We need a pinion to take a gearmotor's torque to the wheel of a small tracked robot, eight a year. It meshes with a printed 43-tooth gear of module 1.5 at 54 mm centres.

From the motor's mounting face outward, the motor plate ends at 2.5, and the wheel's flange, which overlaps the pinion, begins at 10. The motor's shaft is 4 mm in diameter and ends at 11.5. It has a flat 1.5 from its axis, from 3 outward. A neighbouring pinion of the same size turns 48.4 away. Torque is 0.45 N m in steady work and 1.15 at peak, both ways, at about 100 rpm. It must come off again when a motor is replaced.

The centre distance leaves 29 teeth, 46.5 over the tips, which clears the neighbouring pinion by 1.9. The width is 6.5, so there is 0.5 to the motor plate and 0.5 to the flange.

The teeth are lightly loaded, at 1,150 / 21.75 = 53 N. The small flat is what decides the material. At peak its edge is pressed at about 3 × 1,150 / (6.5 × 1.32²) = 300 MPa. That would dent 6061 and destroy a plastic bore, so I use 7075-T6.

The bore is broached to 4.05 with its flat at 1.525. That play is for a weak retaining compound, which fills the fit and still lets the pinion be drawn off. Six 10 mm holes take out about a third of the weight and leave 3.4 of rim under the teeth and 4.5 of hub round the shaft. Turned, broached, drilled and hobbed.

The model, in CadQuery:

```python
"""Motor pinion. Bonded on the gearmotor's 4 mm shaft with its flat. z = 0 is its inner face, 3 outward from the motor's mounting face"""

import math
import cadquery as cq

PINION_W = 6.5
MODULE = 1.5
MOTOR_TEETH = 29
BACKLASH = 0.1
MOTOR_WINDOWS = (11.5, 6, 10)
MOTOR_SHAFT = 4
MOTOR_FLAT = 1.5
MOTOR_BORE, MOTOR_BORE_FLAT = MOTOR_SHAFT + 0.05, MOTOR_FLAT + 0.025  # play for retaining compound


def flatted(d, y1):
    """A circle cut off above y1."""
    x = math.sqrt((d / 2) ** 2 - y1**2)
    return cq.Workplane("XY").moveTo(-x, y1).threePointArc((0, -d / 2), (x, y1)).close()


def polar(r, degrees):
    return r * math.cos(math.radians(degrees)), r * math.sin(math.radians(degrees))


def tip_diameter(module, teeth):
    return module * (teeth + 2)


def gear(module, teeth, backlash=BACKLASH):
    """Involute spur gear, 20 degrees, a tooth on +x."""
    pitch, alpha = module * teeth / 2, math.radians(20)
    base, tip, root = pitch * math.cos(alpha), tip_diameter(module, teeth) / 2, pitch - 1.25 * module
    thick = module * math.pi / 2 - backlash

    def half(r):
        a = math.acos(min(base / r, 1))
        return math.degrees(thick / 2 / pitch + math.tan(alpha) - alpha - math.tan(a) + a)

    middle = (base + tip) / 2
    step = 360 / teeth
    outline = cq.Workplane("XY").moveTo(*polar(root, -half(base)))
    for k in range(teeth):
        a = k * step
        outline = (
            outline.lineTo(*polar(base, a - half(base)))
            .threePointArc(polar(middle, a - half(middle)), polar(tip, a - half(tip)))
            .threePointArc(polar(tip, a), polar(tip, a + half(tip)))
            .threePointArc(polar(middle, a + half(middle)), polar(base, a + half(base)))
            .lineTo(*polar(root, a + half(base)))
            .threePointArc(polar(root, a + step / 2), polar(root, a + step - half(base)))
        )
    return outline.close()


bore = flatted(MOTOR_BORE, MOTOR_BORE_FLAT).extrude(PINION_W)

radius, count, diameter = MOTOR_WINDOWS
windows = cq.Workplane("XY").polarArray(radius, 0, 360, count).circle(diameter / 2).extrude(PINION_W)

result = gear(MODULE, MOTOR_TEETH).extrude(PINION_W).cut(bore).cut(windows)
```
